A corrugated air conduit runs level round the outside of a robot's pedestal. Design the bracket that holds it.

- The pedestal is a painted steel tube, 194 mm across with a 5 mm wall. Each bracket has one M5 thread in it, pointing straight outward.
- The conduit is 29.5 mm across. Its axis passes 30 mm from the pedestal's face, at the height of the thread.
- As the arm moves it tugs at the conduit, up to about 100 N in any direction. The conduit must not come out, and the bracket must not turn on its screw.
- The screw must not touch the conduit.
- Indoors, splashes possible; sleeves and hands brush past.
- 8,000 a year, as each arm has two.

With a single screw, and a conduit that must never jump out, a closed eye is the simplest answer. It is cut by laser from 12 mm 6061-T6 plate; only the screw's hole is drilled, and the foot's groove milled.

The conduit has to be threaded through, and a hole of its own size, 29.5 mm, would leave no play for that. So the eye's hole is 30.5 mm, with a wall of 5.75 mm or more.

The foot is 42 mm high and 12 mm wide on the pedestal. Friction keeps it from turning, but a flat foot can rock on a round pedestal: it would touch only down its middle, with 0.19 mm of air at each side, and tugs along the conduit could work the screw loose. So the foot has a groove down its full height, 8 mm wide and 0.5 mm deep, and stands on two edges. Worst is then still a tug along the conduit: 100 N at 30 mm, over half the groove's width, puts 750 N on the screw, well under the clamping force of a tight M5.

The screw goes in from outside, through a 9 mm bore that leaves only 1.5 mm of the eye's outer wall on each side, and seats 7 mm from the pedestal. Its 5 mm head ends 3.25 mm short of the conduit, or 2.75 mm when the conduit lies against the inner side of the eye. The outer corners have 14 mm radii for sleeves and hands. The laser leaves the plate's edges sharp, where hands pass and the conduit rubs: along both faces, and round the eye too, they are rounded by 0.5 mm. The mouths of the screw's bore, outside and in the eye, are deburred smooth.

The model, in CadQuery:

```python
"""Conduit bracket. An eye on the pedestal; its screw goes in through the eye's outer wall.

x points outward from the pedestal's face, y up, and z along the conduit; the screw's axis is at y = 0, in the middle of the plate.
"""

import cadquery as cq

CLEAR = {3: 3.4, 4: 4.5, 5: 5.5, 6: 6.6, 8: 8.5}
CONDUIT_D = 29.5
EYE_PLAY = 1  # on the diameter, to thread the conduit through
BRACKET_THICK, BRACKET_HEIGHT, BRACKET_REACH, BRACKET_SEAT, BRACKET_COUNTERBORE = 12, 42, 30, 7, 9
FOOT_GROOVE, FOOT_GROOVE_DEPTH = 8, 0.5  # the foot stands on the groove's two edges, and can't rock on the round pedestal
EDGE_ROUND = 0.5  # for hands and conduit


bracket = (
    cq.Workplane("XY")
    .box(BRACKET_REACH + BRACKET_HEIGHT / 2, BRACKET_HEIGHT, BRACKET_THICK, centered=(False, True, False))
    .edges("|Z and >X")
    .fillet(14)
    .copyWorkplane(cq.Workplane("XY", origin=(BRACKET_REACH, 0, BRACKET_THICK)))
    .hole(CONDUIT_D + EYE_PLAY)
    .faces("|Z")
    .edges()
    .fillet(EDGE_ROUND)  # all round both faces, and the eye
)
bracket = bracket.cut(
    cq.Workplane("XY", origin=(0, 0, BRACKET_THICK / 2)).box(2 * FOOT_GROOVE_DEPTH, 2 * BRACKET_HEIGHT, FOOT_GROOVE)
)
# The mouths of the screw's bore are deburred smooth.
bracket = bracket.copyWorkplane(
    cq.Workplane("YZ", origin=(BRACKET_REACH + BRACKET_HEIGHT / 2, 0, BRACKET_THICK / 2))
).cboreHole(CLEAR[5], BRACKET_COUNTERBORE, BRACKET_REACH + BRACKET_HEIGHT / 2 - BRACKET_SEAT)

result = bracket
```
